Students change the battery of this quadcopter many times a day. Two hook-and-loop straps hold it, and each runs through a buckle.

The webbing is 17 mm wide and 1 mm thick. One end is sewn permanently round one side of the buckle. The free end, lined with 0.6 mm hook tape, goes round the opposite side and folds back on itself. 

In a 3 g manoeuvre a strap carries 5 N. The buckle lies against the battery's soft wrapping, so it must have no sharp edge. It is used outdoors and handled with sweaty hands. We need 1,000 a year, two per aircraft.

A loop of wire has no edges to cut webbing or battery. I bend it from 3 mm stainless 304, which stands the sweat, then tumble and blacken it.

The long sides are 10 mm apart on their axes, which leaves a 7 mm opening for both ends of the strap. The short sides are 25.5 mm apart. With corners of 4 mm radius, each long side keeps 25.5 - 8 = 17.5 mm straight, so the 17 mm webbing lies flat and doesn't climb the bends.

Strength doesn't set the wire: 5 N at mid-span gives 5 x 25.5 / 4 / 2.65 = 12 MPa. The thickness gives the webbing a round bar to turn on.

The wire's ends meet in the middle of one long side, 0.2 mm apart, without a weld. The sewn end covers that joint, and 1 mm webbing can't slip through it.

The part in OpenSCAD (millimetres):

```openscad
// Buckle.

$fn = 96;

BUCKLE_BARS = [[30.5, 10], [38.5, 16]];
BUCKLE_WIRE = 3;
BUCKLE_L = 25.5;
BUCKLE_R = 4;
BUCKLE_GAP = 0.2;

width = norm(BUCKLE_BARS[1] - BUCKLE_BARS[0]);

// Corners in order along the wire: side in x, side in y, start angle
corners = [[-1, 1, 180], [1, 1, 90], [1, -1, 0], [-1, -1, -90]];
steps = $fn / 4;

// Centre line of the wire: x, y, direction to the outside of the loop
wire = concat(
    [[-width / 2, BUCKLE_GAP / 2, 180]],
    [for (c = corners, i = [0 : steps])
        let (a = c[2] - 90 * i / steps)
        [c[0] * (width / 2 - BUCKLE_R) + BUCKLE_R * cos(a),
         c[1] * (BUCKLE_L / 2 - BUCKLE_R) + BUCKLE_R * sin(a),
         a]],
    [[-width / 2, -BUCKLE_GAP / 2, -180]]
);

// Round wire of diameter d along a flat path
module sweep_wire(path, d) {
    n = $fn;
    last = len(path) - 1;
    points = [for (p = path, j = [0 : n - 1])
        let (t = 360 * j / n, r = d / 2 * cos(t))
        [p[0] + r * cos(p[2]), p[1] + r * sin(p[2]), d / 2 * sin(t)]];
    sides = [for (i = [0 : last - 1], j = [0 : n - 1])
        let (k = (j + 1) % n)
        [i * n + j, (i + 1) * n + j, (i + 1) * n + k, i * n + k]];
    ends = [
        [for (j = [0 : n - 1]) j],
        [for (j = [n - 1 : -1 : 0]) last * n + j]
    ];
    polyhedron(points = points, faces = concat(sides, ends), convexity = 4);
}

sweep_wire(wire, BUCKLE_WIRE);
```
